- Fixed base on a surgical cart's deck for a hand-set reference arm.
- Below: a 25 mm steel pillar with an M8 thread in its middle and three M3 threads on a 17 mm circle. It comes up through a 33 mm hole in the plastic deck, which must be covered along with the 62 mm gasket round it.
- Above: the arm's clamp, with a ring of 36 radial teeth, 30 mm outside and 24 mm inside, 90° flanks, pitch plane 1 mm from its face. One M8 hand screw draws it down into the pillar.
- The clamp is set in steps of 10° and must not slip under a 50 N knock 300 mm from the screw.
- Often bare, and wiped with disinfectant.
- Quantity: 120 a year, two per cart.

Teeth hold the angle here, not friction. The knock makes 15 N m, or 1,110 N at the teeth's mean radius of 13.5 mm. Shared by 36 teeth that is 31 N each, on flanks about 3 mm long and 0.8 mm deep: 13 MPa. The 90° teeth push the clamp up with the same 1,110 N, which the M8 screw has to hold.

The disc is turned from stainless 304, which stands bare wiping, then drilled, toothed on the mill and polished. It is 62 mm wide, to cover hole and gasket, and 5 mm thick with a bevelled rim. The toothed ring rises 1.4 mm above it.

Three M3 screws hold it on the pillar when no arm is fitted. They can also pass on the knock, at 15,000 / (3 x 8.5) = 590 N each. Their heads sink in 6.2 mm counterbores, 2 mm deep, inside the ring of teeth and clear of the clamp. The middle hole is 9 mm, free for the hand screw.

CAD program (CadQuery, mm):

```python
"""Deck mount."""

import math
import cadquery as cq


def polar(radius, angle, about=(0, 0)):
    return about[0] + radius * math.cos(math.radians(angle)), about[1] + radius * math.sin(math.radians(angle))


def circle_of(diameter, count, start=0, about=(0, 0)):
    return [polar(diameter / 2, start + 360 * k / count, about) for k in range(count)]


CLEAR = {2.5: 2.9, 3: 3.4, 4: 4.5, 5: 5.5, 6: 6.6, 8: 9, 10: 11, 12: 13.5}
MOUNT_D = 62
MOUNT_THICK = 5
MOUNT_SCREWS = circle_of(17, 3, 60)
STAR_RING, STAR_TEETH, STAR_MIDDLE, STAR_TIP = (30, 24), 36, 1, 0.4  # starburst between mount and clamp: its pitch plane above each face


def star_root(radius):
    """Height of a starburst's groove above its face."""
    return STAR_MIDDLE - radius * math.tan(math.radians(90 / STAR_TEETH))


def starburst():
    """A ring of radial teeth with 90 degree grooves, one of which lies along the plane's x."""
    ring = (
        cq.Workplane("XY")
        .circle(STAR_RING[0] / 2)
        .circle(STAR_RING[1] / 2)
        .extrude(STAR_MIDDLE + STAR_TIP)
    )
    outer, inner = (cq.Vector(r, 0, star_root(r)) for r in (STAR_RING[0] / 2 + 0.5, STAR_RING[1] / 2 - 0.5))
    profile = cq.Wire.makePolygon(
        [outer, outer + cq.Vector(0, 1.2, 1.2), outer + cq.Vector(0, -1.2, 1.2)], close=True
    )
    groove = cq.Solid.extrudeLinear(cq.Face.makeFromWires(profile), inner - outer)
    grooves = [
        groove.rotate(cq.Vector(0, 0, 0), cq.Vector(0, 0, 1), 360 * k / STAR_TEETH)
        for k in range(STAR_TEETH)
    ]
    return cq.Workplane(obj=ring.val().cut(*grooves))


disc = (
    cq.Workplane("XY")
    .circle(MOUNT_D / 2)
    .extrude(MOUNT_THICK)
    .faces(">Z")
    .edges()
    .chamfer(1)
    .faces(">Z")
    .workplane()
    .hole(CLEAR[8])
    .pushPoints(MOUNT_SCREWS)
    .cboreHole(CLEAR[3], 6.2, 2)
)

result = disc.union(starburst().translate((0, 0, MOUNT_THICK)))
```
